A coreless motor needs its pinion. The shaft is 1.5 mm across, with one flat 0.45 mm from the axis. The flat ends in a small step; call that height zero. The shaft's tip is at 2.0 mm.

The pinion drives an acetal wheel of 37 teeth, module 0.3, 20°, shift -0.4, at 7.05 mm centres and 3.7 : 1. That wheel lies between 0.25 and 1.75 mm and has the backlash in its own teeth.

The motor stalls at 6.3 mN m, runs up to 14,400 rpm and reverses constantly. Its rotor is a thin cup of wire that bears no axial force, so nothing may be pressed or hammered onto the shaft. The drive is greased and closed. 30,000 motors a year will be fitted.

Ten teeth follow from the ratio. With a shift of +0.4 they match the wheel at its given centres, and their roots stay clear of the bore by almost 0.5 mm.

Since the shaft takes no press fit, the bore is loose: 1.52 mm, with its flat at 0.46. The flat passes on the torque, and retaining compound in the gap keeps the pinion on. It stands on the step at the end of the shaft's flat, which sets its height without a gauge. A 0.1 mm chamfer lets it start easily.

It is 2.0 mm long, level with the tip of the shaft, and overlaps the wheel by 0.25 mm at each end.

A flatted bore inside such small teeth suits metal injection moulding, here in 42CrMo4. It runs only against acetal, so it is tumbled smooth and left as sintered, with no hardening.

The bore can't stay as sintered, though. Moulding holds it only to about ±0.03 mm, so some would come out at 1.49 mm and jam on the shaft. It is therefore moulded 0.04 mm under size, at 1.48 mm, and then broached to the 1.52 mm drawn, with the flat at 0.46; the unhardened steel allows that. Even the widest moulded bore, 1.51 mm, leaves the broach something to cut. The model shows the finished bore.

CAD program (FreeCAD, mm):

```python
"""Motor pinion. It stands on the end of the shaft's flat."""

import math
import FreeCAD as App
import Part
from FreeCAD import Vector

MESHES = [(0.3, 10, 37, 0.07), (0.3, 10, 36, 0.06), (0.3, 10, 34, 0.06), (0.4, 10, 35, 0.04)]  # the backlash comes off the wheel's teeth
PRESSURE_ANGLE, SHIFT, ROOT_FILLET = 20, 0.4, 0.3  # profile shift, plus on pinions and minus on wheels, and root radius, both in modules


def toward(start, angle, distance):
    return start + Vector(distance * math.cos(math.radians(angle)), distance * math.sin(math.radians(angle)), 0)


OUTPUT_Z, OUTPUT_FACE = 11.8, 3.7
WHEEL_1_W, WHEEL_2_W, WHEEL_3_W, WHEEL_GAP = 1.5, 1.5, 2.4, 0.4
WHEEL_3_Z = OUTPUT_Z + OUTPUT_FACE + WHEEL_GAP
WHEEL_2_Z = WHEEL_3_Z + WHEEL_3_W + WHEEL_GAP
WHEEL_1_Z = WHEEL_2_Z + WHEEL_2_W + WHEEL_GAP
PINION_OVER = 0.25
MOTOR_PINION_Z = WHEEL_1_Z - PINION_OVER
TRAIN_TOP = WHEEL_1_Z + WHEEL_1_W + PINION_OVER
MOTOR_SHAFT = 1.5
MOTOR_FLAT = 0.45
BOND_GAP = 0.02  # play of the finished bore on the shaft; the bore is moulded 0.04 under size, then broached


def flatted(d, flat):
    """A circle with one flat, so far from its centre on +x."""
    y = math.sqrt((d / 2) ** 2 - flat ** 2)
    low, high = Vector(flat, -y, 0), Vector(flat, y, 0)
    arc = Part.Arc(high, Vector(-d / 2, 0, 0), low).toShape()
    return Part.Face(Part.Wire([arc, Part.LineSegment(low, high).toShape()]))


def pinion(mesh):
    """Module, teeth, shift and thinning."""
    return MESHES[mesh][0], MESHES[mesh][1], SHIFT, 0


def tip_r(module, teeth, shift, thinning):
    return module * (teeth / 2 + 1 + shift)


def toothed(module, teeth, shift, thinning):
    """The outline of an involute gear with a tooth on +x and rounded roots."""
    pitch, pressure = module * teeth / 2, math.radians(PRESSURE_ANGLE)
    base, root, tip = pitch * math.cos(pressure), pitch + module * (shift - 1.25), tip_r(module, teeth, shift, thinning)
    involute = lambda a: math.tan(a) - a
    thick = module * (math.pi / 2 + 2 * shift * math.tan(pressure)) - thinning
    half = lambda r: math.degrees(thick / (2 * pitch) + involute(pressure) - involute(math.acos(min(base / r, 1))))
    step, edges = 360 / teeth, []
    # the root fillet runs from the radial line to the root circle
    fillet = ROOT_FILLET * module
    turn = math.degrees(math.asin(fillet / (root + fillet)))
    fillet_top = math.sqrt((root + fillet) ** 2 - fillet ** 2)
    for k in range(teeth):
        on = lambda r, side, more=0: toward(Vector(0, 0, 0), k * step + side * half(r) + more, r)
        flanks = []
        for side in (-1, 1):
            centre = on(root + fillet, side, side * turn)
            middle = toward(centre, k * step + side * (half(root) + turn / 2 - 135), fillet)
            flanks.append([
                Part.Arc(on(root, side, side * turn), middle, on(fillet_top, side)).toShape(),
                Part.LineSegment(on(fillet_top, side), on(base, side)).toShape(),
                Part.Arc(on(base, side), on((base + tip) / 2, side), on(tip, side)).toShape(),
            ])
        # up one flank, over the tip, down the other and along the root
        edges.extend(flanks[0])
        edges.append(Part.Arc(on(tip, -1), on(tip, 0), on(tip, 1)).toShape())
        edges.extend(reversed(flanks[1]))
        edges.append(Part.Arc(on(root, 1, turn), on(root, 0, step / 2), on(root, -1, step - turn)).toShape())
    return Part.Face(Part.Wire(edges))


height = Vector(0, 0, TRAIN_TOP - MOTOR_PINION_Z)
gear = toothed(*pinion(0)).extrude(height)
gear = gear.cut(flatted(MOTOR_SHAFT + BOND_GAP, MOTOR_FLAT + BOND_GAP / 2).extrude(height))
bore_edges = [
    e for e in gear.Edges
    if e.BoundBox.ZMax < 0.001 and all(math.hypot(v.X, v.Y) < MOTOR_SHAFT / 2 + BOND_GAP for v in e.Vertexes)
]
gear = gear.makeChamfer(0.1, bore_edges)

result = gear
Part.show(result)
```
